Needed 1,500 times a year: a mount for the NEMA 17 stepper (42.3 mm square, 22 mm pilot, M3 holes on a 31 mm square) that drives a laser engraver's gantry. Measured from the shaft's axis and the motor's mounting face, a channel's web lies 28 mm behind the axis, the channel's flanges 22 mm below and 37 mm above it, and two M4 screws come through the web 11.5 mm from the face on the motor's side, 8 mm below and 20 mm above the axis. A belt 16 mm beyond the face pulls the shaft toward the web with 46 N, the motor turns with up to 0.3 N m, and the belt's window in the web begins 4.5 mm beyond the face.

The motor's face stands square to the web, so the bracket is a plain angle: 2 mm DC01, laser-cut, bent once and zinc plated.

One leg carries the motor, with a 22.3 mm pilot hole and four 3.4 mm holes. The other lies on the web and turns back behind the motor to reach the two M4 screws. Their 3.1 mm heads then end 1.75 mm short of the motor's side, so they are tightened before the motor goes in.

The belt bends the motor leg with 46 x 16 = 736 N mm. The weakest section, through the two motor screws next to the web, is 46.5 - 2 x 3.4 = 39.7 mm high, with a section modulus of 26 mm³, so the stress is 28 MPa. The motor's torque puts 300 / 28 = 11 N on each web screw.

The leg is 2 mm thick beyond the motor's face and stays 2.5 mm clear of the belt's window.

The model, in build123d:

```python
"""Y motor bracket. Has the NEMA 17 pilot and screw pattern

Drawn in its place in the machine, with z up: the shaft's axis runs along x at y = 42, z = 104. The motor's face lies at x = 497,
with the motor toward -x and the web toward +y.
"""

from build123d import *

Z = Vector(0, 0, 1)
CLEAR = {3: 3.4, 4: 4.5}  # clearance holes
T, PLATE = 1, 2  # sheet of the case, and of the stage's brackets
FRAME_Y = (72, 395)
SIDE_X = (92.5, 485.5)
SIDE_PORTS = (96, 124)
SHAFT_Y = 42
SHAFT_Z = 104
Y_MOTOR_X = 497
MOTOR_HOLES = 31
MOTOR_PILOT = 22
MOTOR_PATTERN = (MOTOR_HOLES, MOTOR_HOLES)


def length(span):
    return span[1] - span[0]


def corners(size, centre=(0, 0)):
    """The four corners of a rectangle."""
    return [(centre[0] + i * size[0] / 2, centre[1] + j * size[1] / 2) for i, j in ((-1, -1), (-1, 1), (1, 1), (1, -1))]


def parallel(line, t):
    """The line that runs t to the left of a line of points."""
    points = [Vector(*p) for p in line]
    sides = [Z.cross(b - a).normalized() for a, b in zip(points, points[1:])]
    sides = [sides[0], *((a + b) / (1 + a.dot(b)) for a, b in zip(sides, sides[1:])), sides[-1]]
    return [((p + side * t).X, (p + side * t).Y) for p, side in zip(points, sides)]


def strip(plane, line, t=T, radii=None):
    """The section of bent sheet. The metal lies left of the line (right of it, if t is negative); radii are inside ones."""
    points = [Vector(*p) for p in line]
    outside = [(b - a).cross(c - b).Z * t > 0 for a, b, c in zip(points, points[1:], points[2:])]
    radii, other = radii or [abs(t)] * len(outside), parallel(line, t)
    with BuildSketch(plane) as section:
        with BuildLine():
            FilletPolyline(*line, radius=[r + abs(t) * out for r, out in zip(radii, outside)])
            FilletPolyline(*other, radius=[r + abs(t) * (not out) for r, out in zip(radii, outside)])
            Line(line[0], other[0])
            Line(line[-1], other[-1])
        make_face()
    return section.sketch


def fold(axis, span, line, t=T, radii=None):
    """Bent sheet of one section, along an axis. The line is in (y, z) along X, (x, z) along Y and (x, y) along Z."""
    plane = {"X": Plane.YZ.offset(span[0]), "Y": Plane.XZ.offset(-span[1]), "Z": Plane.XY.offset(span[0])}[axis]
    extrude(strip(plane, line, t, radii), amount=length(span), dir=plane.z_dir)


def holes(plane, spots, d, depth=T):
    """Round holes through the sheet that lies on a plane."""
    with Locations(plane), Locations(*spots):
        Hole(d / 2, depth + 0.01)


def side(x):
    """The plane at x, in (y, z)."""
    return Plane.YZ.offset(x)


def wall(y):
    """The plane at y, in (x, z); its normal points to the front."""
    return Plane.XZ.offset(-y)


def shaft_bracket(x, toward, hold_x, front, half):
    """An angle on the channel's web, held by the two M4 screws."""
    web = FRAME_Y[0] - PLATE
    fold("Z", (SHAFT_Z - half, SIDE_PORTS[1] + 7), [(hold_x + toward * 11, web), (x, web), (x, front)], toward * PLATE)
    holes(wall(web), [(hold_x, z) for z in SIDE_PORTS], CLEAR[4], PLATE)


with BuildPart() as bracket:
    shaft_bracket(Y_MOTOR_X + PLATE, -1, SIDE_X[1], SHAFT_Y - 21, 19.5)
    holes(side(Y_MOTOR_X), [(SHAFT_Y, SHAFT_Z)], MOTOR_PILOT + 0.3, PLATE)
    holes(side(Y_MOTOR_X), corners(MOTOR_PATTERN, (SHAFT_Y, SHAFT_Z)), CLEAR[3], PLATE)

result = bracket.part
```
